- Carries the electrics and valves of a glue robot, about 2.4 kg, and spreads their heat. 200 a year.
- Datum: centre line x = 0, machine front y = 0.
- Lies flat under a steel deck with M4 threads at x ±120, y 72, 270, 478. Free space: x ±263, y 60 to 494.
- Held from above: 36 V supply, M4 at x 171 and 221, y 303 and 453; 24 V supply, M3 at x 82, y 317.5 and 372.5.
- Held from below by M3, pairs along x: drivers ±56 about (-170, 335), (-35, 335), (-170, 425), (-35, 425); terminals ±36 about (190, 185), (-40, 245); relay ±22 about (228, 232); valves ±13 about (-150, 150), (-200, 190); ejector ±11 about (-155, 240). Air tee: one at (-254, 130).
- Circuit board on M3 standoffs: x -105, -30, 45; y 90, 180.
- M4 earth studs: (60, 440), (95, 440).

Everything hangs from one flat face, so a flat plate does the job. It is 524 x 428 mm, which leaves 1 mm at the left and right, 2 mm in front and 4 mm behind.

Aluminium 5052 spreads the drivers' heat and needs no coating. It stays bare, so the earth studs and the metal cases touch clean metal.

The thickness is 4 mm for two reasons. An M3 thread gets eight turns, so the 21 holes for drivers, terminals, relay, valves, ejector and tee are tapped straight into the plate, with no nuts to hold overhead. And the M4 countersunk heads of the larger supply, 2.2 mm deep in the plate, lie flush, so the plate still sits flat on the deck.

The outline is laser-cut. Threads and countersinks follow in a drill jig. The six board holes are 4.2 mm, for pressed-in standoffs, and the six deck holes are plain 4.5 mm clearance.

The part in OpenSCAD (millimetres):

```openscad
// Drawer plate. It carries the electrics and the valves, and spreads the heat of drivers and supplies.

$fn = 96;
eps = 0.01;

CLEARANCE = [[3, 3.4], [4, 4.5]];
CLINCH_HOLE = 4.2;  // self-clinching M3 nuts
COUNTERSINK = 2.24;

function pair(half, about = 0) = [about - half, about + half];
function row(count, pitch, about = 0) = [for (i = [0 : count - 1]) about + (i - (count - 1) / 2) * pitch];

HALF_W = 310;
PAN_T = 2;
FOOT_H = 14;
FLOOR_Z = FOOT_H + PAN_T;
COLUMN_W = 35;
INNER_X = HALF_W - COLUMN_W;
BEARER_T = 12;
BEARER_H = 65;
BEARER_TOP = FLOOR_Z + BEARER_H;
DRAWER_T = 4;
DRAWER_Y = [62, 490];
DRAWER_SCREWS = [pair(120), [72, 270, 478]];
BAY_Z = BEARER_TOP - DRAWER_T;
MOTOR_SUPPLY_AT = [196, 378];
MOTOR_SUPPLY_HOLES = [pair(25), pair(75)];
LOGIC_SUPPLY_AT = [82, 345];
LOGIC_SUPPLY_HOLES = [[0], pair(27.5)];
DRIVERS_AT = [[-170, 335], [-35, 335], [-170, 425], [-35, 425]];  // X, Z, Y1, Y2
DRIVER_HOLES = [pair(56), [0]];
MAINS_STRIP_AT = [190, 185];
DC_STRIP_AT = [-40, 245];
STRIP_HOLES = [pair(36), [0]];
RELAY_AT = [228, 232];
RELAY_HOLES = [pair(22), [0]];
BOARD_AT = [-30, 135];
BOARD_HOLES = [row(3, 75), pair(45)];
VALVE_AT = [-150, 150];
VACUUM_VALVE_AT = [-200, 190];
VALVE_HOLES = [pair(13), [0]];
EJECTOR_AT = [-155, 240];
EJECTOR_HOLES = [pair(11), [0]];
TEE_AT = [-244, 130];
TEE_HOLES = [[10], [0]];
EARTH_STUDS = [[95, 60], [440]];

// All points of a pattern.
module grid(holes) {
    for (x = holes[0], y = holes[1])
        translate([x, y, 0]) children();
}

// A hole through the plate.
module drill(d) {
    translate([0, 0, BAY_Z - eps])
        cylinder(d = d, h = DRAWER_T + 2 * eps);
}

// A screw hole with a 90 degree mouth in the top of the plate.
module countersink(size) {
    narrow = lookup(size, CLEARANCE);
    wide = COUNTERSINK * size;
    depth = (wide - narrow) / 2;
    drill(narrow);
    translate([0, 0, BEARER_TOP - depth])
        cylinder(d1 = narrow, d2 = wide + 2 * eps, h = depth + eps);
}

module rounded(spans_a, spans_b, radius) {
    offset(r = radius) offset(delta = -radius)
        translate([spans_a[0], spans_b[0]])
            square([spans_a[1] - spans_a[0], spans_b[1] - spans_b[0]]);
}

// The fixing holes of a unit that hangs from the plate under the deck.
module on_drawer(at, holes) {
    translate(at) mirror([1, 0, 0]) grid(holes) children();
}

SMALL_UNITS = [
    [MAINS_STRIP_AT, STRIP_HOLES],
    [DC_STRIP_AT, STRIP_HOLES],
    [RELAY_AT, RELAY_HOLES],
    [VALVE_AT, VALVE_HOLES],
    [VACUUM_VALVE_AT, VALVE_HOLES],
    [EJECTOR_AT, EJECTOR_HOLES],
    [TEE_AT, TEE_HOLES]
];

module plate() {
    difference() {
        translate([0, 0, BAY_Z])
            linear_extrude(DRAWER_T)
                rounded(pair(INNER_X - BEARER_T - 1), DRAWER_Y, 5);

        grid(DRAWER_SCREWS) drill(lookup(4, CLEARANCE));
        for (at = DRIVERS_AT)
            on_drawer(at, DRIVER_HOLES) drill(3);
        for (unit = SMALL_UNITS)
            on_drawer(unit[0], unit[1]) drill(3);
        on_drawer(BOARD_AT, BOARD_HOLES) drill(CLINCH_HOLE);
        grid(EARTH_STUDS) drill(4);
        on_drawer(MOTOR_SUPPLY_AT, MOTOR_SUPPLY_HOLES) countersink(4);
        on_drawer(LOGIC_SUPPLY_AT, LOGIC_SUPPLY_HOLES) countersink(3);
    }
}

plate();
```
